Design the outer skin, front and long sides, of a foam-filled laboratory freezer door, 2,000 a year, wiped with detergent and 70 % ethanol. From the middle of the door's inner face, the end caps' outer faces lie 777 mm up and down and the front is 42 mm forward; a gasket groove, to be left open, has its outer edges 319.8 mm to each side, a fixed catch stands 329 mm left, and the hinge axis is 326 mm right and 21 mm forward, 33 mm ahead of the cabinet's front. A backing plate takes the handle's 250 N from M6 screws 241 mm left and 255 mm up and down, while a 19 mm lock with upright flats 16 mm apart sits 291 mm left at mid-height, its cam, 4 mm thick, 19 mm wide, 46 mm long from the lock's axis and centred 23 mm forward, swinging from straight down out through the left side.

The backing plate takes the handle's pull, so the skin can be 0.8 mm DC01 steel, laser cut and folded. One blank gives the front, both sides and two returns, with no seam along the door. It is powder coated once the end caps are welded in.

The returns stop at the groove: 5.2 mm wide on the left, 29.2 mm on the right. The left side stands at 325 mm, 4 mm from the catch. The right one stands at 349 mm, so even a sharp inner corner would turn at √(21² + 23²) = 31.1 mm from the axis and pass the cabinet by about 2 mm.

The lock's hole is 19.4 mm with flats 16.4 mm apart, which keep the lock from turning. The cam's slot is 7 mm wide, 1.5 mm clear on each face. The cam's tip crosses the side √(46² − 33.2²) = 31.8 mm below the lock's axis, so the slot reaches down to 33 mm. The handle's holes are 6.6 mm.

CAD program (CadQuery, mm):

```python
"""Door pan."""

import cadquery as cq

SKIN = 0.8
CLEAR_M6 = 6.6
WIDTH = 711

DOOR_T = 42
DOOR_H = 1554
DOOR_LEFT = -325
DOOR_RIGHT = 349
SEAL_W = 631
GROOVE_W = 8.6
GROOVE_D = 8
HANDLE_Y = -241
HANDLE_L = 510
HANDLE_SCREWS = [(HANDLE_Y, -HANDLE_L / 2), (HANDLE_Y, HANDLE_L / 2)]
LOCK_Y, LOCK_D, LOCK_FLATS, LOCK_L = -291, 19, 16, 17  # 19 mm cam lock hole
CAM_T = 4
CAM_X = DOOR_T - LOCK_L - CAM_T / 2


def block(inset, radius):
    """Door outline, inset on its four sides, with rounded upright edges."""
    return (
        cq.Workplane("XY", origin=(inset, DOOR_LEFT + inset, 0))
        .box(DOOR_T - 2 * inset, DOOR_RIGHT - DOOR_LEFT - 2 * inset, DOOR_H,
             centered=(False, False, True))
        .edges("|Z")
        .fillet(radius)
    )


# Folded sheet, open at the back between the two lips
opening = cq.Workplane("XY").box(
    DOOR_T / 2, SEAL_W + GROOVE_W, DOOR_H, centered=(False, True, True)
)
pan = block(0, 2 * SKIN).cut(block(SKIN, SKIN)).cut(opening)

handle_holes = (
    cq.Workplane("YZ", origin=(GROOVE_D, 0, 0))
    .pushPoints(HANDLE_SCREWS)
    .circle(CLEAR_M6 / 2)
    .extrude(DOOR_T - GROOVE_D)
)

lock_section = (
    cq.Sketch()
    .circle((LOCK_D + 0.4) / 2)
    .rect(LOCK_FLATS + 0.4, 2 * LOCK_D, mode="i")
)
lock_hole = (
    cq.Workplane("YZ", origin=(GROOVE_D, LOCK_Y, 0))
    .placeSketch(lock_section)
    .extrude(DOOR_T - GROOVE_D)
)

cam_window = (
    cq.Workplane("XZ", origin=(CAM_X, 0, -10))
    .rect(CAM_T + 3, 46)
    .extrude(WIDTH)
    .edges("|Y")
    .fillet(1)
)

result = pan.cut(handle_holes).cut(lock_hole).cut(cam_window)
```
